The open side of an instrument's moulded head is closed by a metal panel, and this frame joins the two. Its datum is the rim of the head's shell: a 123 mm square with 23.5 mm corners, sides bowed by 3 mm and a wall of 2.5 mm. At (±47, ±47) the shell has towers, which end 2.5 mm below the rim and have 3.2 mm holes, reached from behind. The panel is 95 mm across and 1.2 mm thick, and the flat of its back must lie 7.1 mm above the rim; within a circle of 88 mm it is pressed outward by up to 2.3 mm. A rubber seal fills the 2.3 mm round its edge, with a foot 0.8 mm thick that reaches 1.4 mm under the panel. A heat pad pushes the panel outward with 40 N for good; a hand may push it inward with 150 N. Splash-proof, -20 to 50 °C, 3,000 a year.

The frame is moulded in PC-ABS; its outside steps in towards the panel and ends 10.5 mm above the rim. It is cored out behind, so that the thick rim doesn't sink.

Screw holes through the panel would each need a seal, so it is bonded. It stops on a land at 7.1 mm, which takes the hand's push directly. A channel in the land holds an unbroken bead of elastic adhesive, 4.4 mm wide and 0.8 thick. It is about 310 mm long, so the pad's 40 N load it with only 0.03 MPa. In the middle of each side the panel's pressed part begins above the land: there the land's inner edge stands 0.6 mm clear of the panel, and the bead must be laid high enough to fill 1.2 mm. Outside the land the pocket's floor is 0.8 mm lower, for the seal's foot.

Towards the shell, a lip enters its wall with 0.1 mm of play and centres the frame. A groove in the seam face grips a 2 mm foam cord, which seals on the rim. Four 6 mm bosses meet the towers and take thread-forming screws from behind.

CAD program (CadQuery, mm):

```python
"""Side frame, in the head's coordinates: the shell's rim lies at x = 24, and x points outward to the panel, away from the instrument's arm."""

import math
import cadquery as cq

HEAD = (61.5, 23.5, 3)
TAPPING_PILOT = 2.35
GROOVE, GROOVE_DEEP = 1.8, 1.35  # grips the side frame's foam cord
SEAM_X = 24
HEAD_WALL = 2.5
FRAME_STEPS = [(SEAM_X, 0), (27.5, 0.1, 2), (32, 2.8, 1.5), (34.5, 7.2, 0.5)]  # side frame: x, how far it has drawn in, and the blend
FRAME_RIM_IN, FRAME_RIM_R, POCKET_IN, POCKET_X, LEDGE_THICK = 8.3, 0.5, 11.6, 30.3, 2
LAND_IN, BEAD_IN, BEAD_THICK = (15.6, 22), (16.6, 21), 0.8
SEAL_X = 31.9
LAND_X = POCKET_X + BEAD_THICK
LID_SCREW = 47
LID_X = 21.5


def tan(degrees):
    return math.tan(math.radians(degrees))


def polar(radius, degrees):
    return radius * math.cos(math.radians(degrees)), radius * math.sin(math.radians(degrees))


def four(x, y):
    return [(x, y), (-x, y), (-x, -y), (x, -y)]


def head_outline(x, inset):
    """A square with bowed sides and round corners, drawn in by inset."""
    half, corner, bow = HEAD
    centre = half - corner - bow
    reach = (centre**2 + bow**2) / (2 * bow)
    angle = math.degrees(math.asin(centre / reach))
    radius = corner - inset

    # where a side runs into a corner, seen from the middle
    dy, dz = polar(radius, angle)
    joint = math.hypot(centre + dy, centre + dz)
    turn = math.degrees(math.atan2(centre + dz, centre + dy))

    outline = cq.Workplane("YZ", origin=(x, 0, 0)).moveTo(*polar(joint, -turn))
    for a in (0, 90, 180, 270):
        outline = outline.threePointArc(polar(half - inset, a), polar(joint, a + turn))
        outline = outline.threePointArc(polar(centre * math.sqrt(2) + radius, a + 45), polar(joint, a + 90 - turn))
    return outline.close().val()


def stack(levels):
    """A solid through the head's outline at each (x, inset); a third number rounds that edge."""
    body = cq.Workplane(obj=cq.Solid.makeLoft([head_outline(*level[:2]) for level in levels], True))
    for x, _, radius in (level for level in levels if len(level) == 3):
        body = body.edges().filter(lambda e: abs(e.Center().x - x) < 1e-4).fillet(radius)
    return body


def posts(points, diameter, height, draft):
    """Drafted bosses with their tops at the lid."""
    cone = cq.Solid.makeCone(diameter / 2, diameter / 2 + height * tan(draft), height)
    return (
        cq.Workplane("YZ", origin=(LID_X, 0, 0))
        .pushPoints(points)
        .eachpoint(lambda place: cone.moved(place), useLocalCoordinates=True)
    )


def groove(inset, x):
    """For a cord that follows the outline, so far inside it."""
    outer, inner = (stack([(x, inset + s * GROOVE / 2), (x + GROOVE_DEEP, inset + s * (GROOVE / 2 - 0.03))]) for s in (-1, 1))
    return outer.cut(inner)


LID_SCREWS = four(LID_SCREW, LID_SCREW)
LIP_IN = HEAD_WALL + 0.1
LEDGE_X, FRAME_CORD_IN = POCKET_X - LEDGE_THICK, LIP_IN - GROOVE / 2 - 0.05


def frame_pocket():
    """What the side frame leaves free for seal and panel."""
    return stack([(POCKET_X, POCKET_IN + 0.05), (SEAL_X, POCKET_IN), (FRAME_STEPS[-1][0], FRAME_RIM_IN)])


frame = stack(FRAME_STEPS).union(stack([(LID_X, LIP_IN + 0.15), (SEAM_X, LIP_IN)]))

# cored out under the rim
core = stack([(LID_X, LIP_IN + 1.3), (LEDGE_X, LIP_IN + 1.5), (POCKET_X, 5), (SEAL_X, 7.4)]).cut(
    stack([(LEDGE_X, POCKET_IN - 1.7), (POCKET_X + 0.5, POCKET_IN - 1.9), (SEAL_X + 0.1, 8.2)])
)
frame = frame.cut(core).cut(frame_pocket())
frame = frame.newObject(frame.faces(">X").val().innerWires()[0].Edges()).fillet(FRAME_RIM_R)
frame = frame.union(stack([(POCKET_X, LAND_IN[0] - 0.05), (LAND_X, LAND_IN[0])]))

# the bead's channel
channel = stack([(POCKET_X, BEAD_IN[0] + 0.05), (LAND_X, BEAD_IN[0])]).cut(
    stack([(POCKET_X, BEAD_IN[1] - 0.05), (LAND_X, BEAD_IN[1])])
)
frame = (
    frame.cut(channel)
    .cut(stack([(LEDGE_X, LAND_IN[1] + 0.1), (LAND_X, LAND_IN[1])]))
    .union(posts(LID_SCREWS, 6, SEAL_X + 0.1 - LID_X, 0.6))
    .cut(posts(LID_SCREWS, TAPPING_PILOT, POCKET_X - LID_X, -0.6))
    .cut(groove(FRAME_CORD_IN, SEAM_X))
)

result = frame
```
